- In the hose half of a dry-break coupling, this fixed piece pushes the other half's poppet open, and closes the middle of its own half when apart.
- Datum: the hose half's valve face, depths inward.
- Apart: a sliding ring with a 17 mm bore surrounds it from 0 to 4.6. An O-ring of 13.5 x 2 mm, carried on this piece, seals between them.
- Coupled: it reaches 16 mm into the other half. The two 17 mm mouths then lie at 11.4 to 20.6 deep; from 0 to 7.6 the bore round it is 24.
- 33.6 l/min must pass.
- When the halves meet, the other mouth (17.4 at its edge) can be 0.4 off centre.
- It's carried by a 4 mm thick spider with a 6.08 hole, front face 52.95 deep.
- Loads: 200 N inward; 470 N outward at 20.7 bar.
- Water-glycol, 60 °C; 2,000 a year.

Flow and sealing pull opposite ways: the head must fill a 17 mm bore, yet the two mouths must stay open round whatever stands behind it. So the head is 16.92 and only 4.6 long, then a cone falls to an 8 mm neck at 7.6 deep. That leaves 177 mm² in the mouths, or 3.2 m/s.

The O-ring's groove has a 13.5 floor, which squeezes the 2 mm cord to 1.75, about 12%. The tip is chamfered to 16.3, so it enters a 17.4 mouth from up to 0.55 off centre.

At the spider the neck steps down to a 6 mm tail. The shoulder takes the inward push. Behind the spider a groove, 5 across, takes a bought E-clip against the outward pull: 470 N on its 19.6 mm² core is 24 MPa. The piece is turned in 316 and passivated.

The model, in CadQuery:

```python
"""Stem. z = 0 is the hose half's valve face, at the tip; depths inward run toward -z.

MAIN_TIP, VALVE_FACE and SOCKET_TO are places along the coupled pair, not on this z axis.
"""

import cadquery as cq

MAIN_TIP = 74.5
MAIN_PLAY = 0.08
MAIN_MOUTH = 17
MAIN_HEAD = 4.6
MAIN_STROKE = 16
STEM_TIP, STEM_TIP_LENGTH = 16.3, 0.6  # finds the other half's mouth while that can still be off centre
VALVE_FACE = MAIN_TIP - MAIN_STROKE
MAIN_TAIL = 6
SPIDER_THICK = 4
SPIDER_PLAY = 0.15  # along the axis
CLIP_SLOT = 1.3
E_GROOVE = 5
E_SLOT = 0.75
SOCKET_TO = 106
STEM_NECK = 8  # the spider has play sideways, so that the sliding ring centres the stem
TAIL_CLIP_AT = 4
TAIL_SPIDER_AT = TAIL_CLIP_AT + CLIP_SLOT + SPIDER_PLAY
MAIN_SEAL = (13.5, -3.6, -1)  # floor, start, end
HEAD_D = MAIN_MOUTH - MAIN_PLAY
STEM_FOOT = VALVE_FACE - SOCKET_TO - TAIL_SPIDER_AT
E_CLIP_AT = STEM_FOOT - SPIDER_THICK - SPIDER_PLAY - E_SLOT
STEM_GROOVE = (E_GROOVE, E_CLIP_AT, E_CLIP_AT + E_SLOT)
STEM_OUT = [(MAIN_TAIL, E_CLIP_AT - 1.5), (MAIN_TAIL, STEM_FOOT), (STEM_NECK, STEM_FOOT),
            (STEM_NECK, -MAIN_HEAD - 3), (HEAD_D, -MAIN_HEAD), (HEAD_D, -STEM_TIP_LENGTH), (STEM_TIP, 0)]


def band(d, start, end, other):
    """Ring of a groove between two diameters."""
    return (
        cq.Workplane("XY", origin=(0, 0, start))
        .circle(other / 2)
        .circle(d / 2)
        .extrude(end - start)
    )


outline = [(0, STEM_OUT[0][1])] + [(d / 2, z) for d, z in STEM_OUT] + [(0, STEM_OUT[-1][1])]

result = (
    cq.Workplane("XZ")
    .polyline(outline)
    .close()
    .revolve(360, (0, 0), (0, 1))
    .cut(band(*MAIN_SEAL, MAIN_MOUTH))
    .cut(band(*STEM_GROOVE, STEM_NECK))
)
```
